- Carries a drone's avionics, 187 g in all, above its live power board.
- Datum: drone's centre, seat plane z 0, nose to +y.
- Six M3 seats: radius 88.8 at 30, 150, 210, 270 and 330°, and one at y 141.
- On top: controller 46 x 72 mm at the centre; power module 40 x 34 at (−36, −84); receiver 30 x 34 at (30, −84); 62 mm satellite puck at (0, 104).
- Signal leads from the arms rise at x ±61, within 28 mm of y 0. The module's supply rises at (−2, −68).
- Arm clamps below reach to 0.3 mm under the seat plane.
- The propellers shake it at up to 147 Hz, and the controller's gyroscopes must not see a resonance.
- 3,000 a year.

Stiffness decides this part: its first resonance has to lie above 147 Hz. A 4 mm plate on all six seats is estimated at about 210 Hz, still to be tested on a shaker.

Phenolic laminate is stiff, light and does not conduct, which matters over a live power board. It comes as flat sheet, so a router mills the outline and every opening in one setting.

Nothing stands out from the underside, because the clamps leave only 0.3 mm. The plate is 180 mm wide across the controller and narrows toward the nose, where it carries just the puck.

Two slots, 26 x 72 mm, pass the arms' signal leads beside the controller, and a 20 x 30 mm hole passes the module's supply. Their 8 mm corner radii leave room for a stout cutter, but do not spare the wires: sharp rims would chafe the insulation of leads that shake against them. So the rims of all three openings have a 0.5 mm chamfer on both faces; the underside's is cut after turning the plate over, or by hand. The screw holes are 3.4 mm.

CAD program (FreeCAD, mm):

```python
"""Deck."""

import math
import FreeCAD as App
import Part
from FreeCAD import Vector

M3_CLEAR = 3.4
DECK_T = 4
DECK_SCREW_R, DECK_SCREW_ANGLES, DECK_NOSE_SCREW = 88.8, [30, 150, 210, 270, 330], (0, 141)
DECK_HOLE_AT, DECK_HOLE_W, DECK_HOLE_L = (-2, -68), 20, 30
DECK_HALF = [(62, -104), (62, -62), (90, -52), (90, 52), (46, 80), (30, 128), (8, 147)]
DECK_SLOT_X, DECK_SLOT_W, DECK_SLOT_L = 61, 26, 72
DECK_RIM_CHAMFER = 0.5  # spares the leads that pass the openings


def polar(r, degrees):
    return r * math.cos(math.radians(degrees)), r * math.sin(math.radians(degrees))


def round_corners(prism, radius):
    """Fillet the upright edges of a prism."""
    upright = [e for e in prism.Edges if e.BoundBox.ZLength > DECK_T / 2]
    return prism.makeFillet(radius, upright)


def opening(x, y, width, length):
    """A rounded rectangle centred on (x, y), as deep as the deck."""
    box = Part.makeBox(width, length, DECK_T, Vector(x - width / 2, y - length / 2, 0))
    return round_corners(box, 8)


DECK_SCREWS = [polar(DECK_SCREW_R, a) for a in DECK_SCREW_ANGLES] + [DECK_NOSE_SCREW]

points = [Vector(x, y, 0) for x, y in DECK_HALF + [(-x, y) for x, y in reversed(DECK_HALF)]]
profile = Part.Face(Part.makePolygon(points + points[:1]))
deck = round_corners(profile.extrude(Vector(0, 0, DECK_T)), 6)

cuts = [opening(x, 0, DECK_SLOT_W, DECK_SLOT_L) for x in (-DECK_SLOT_X, DECK_SLOT_X)]
cuts.append(opening(*DECK_HOLE_AT, DECK_HOLE_W, DECK_HOLE_L))
cuts += [Part.makeCylinder(M3_CLEAR / 2, DECK_T, Vector(x, y, 0)) for x, y in DECK_SCREWS]
deck = deck.cut(Part.makeCompound(cuts))

flats = [face for face in deck.Faces if face.BoundBox.ZLength < 0.01]
rims = [wire.Edges for face in flats for wire in face.Wires if not wire.isSame(face.OuterWire)]
deck = deck.makeChamfer(DECK_RIM_CHAMFER, [edge for rim in rims if len(rim) > 1 for edge in rim])  # a screw hole's rim is a single edge, and stays plain

result = deck
Part.show(result)
```
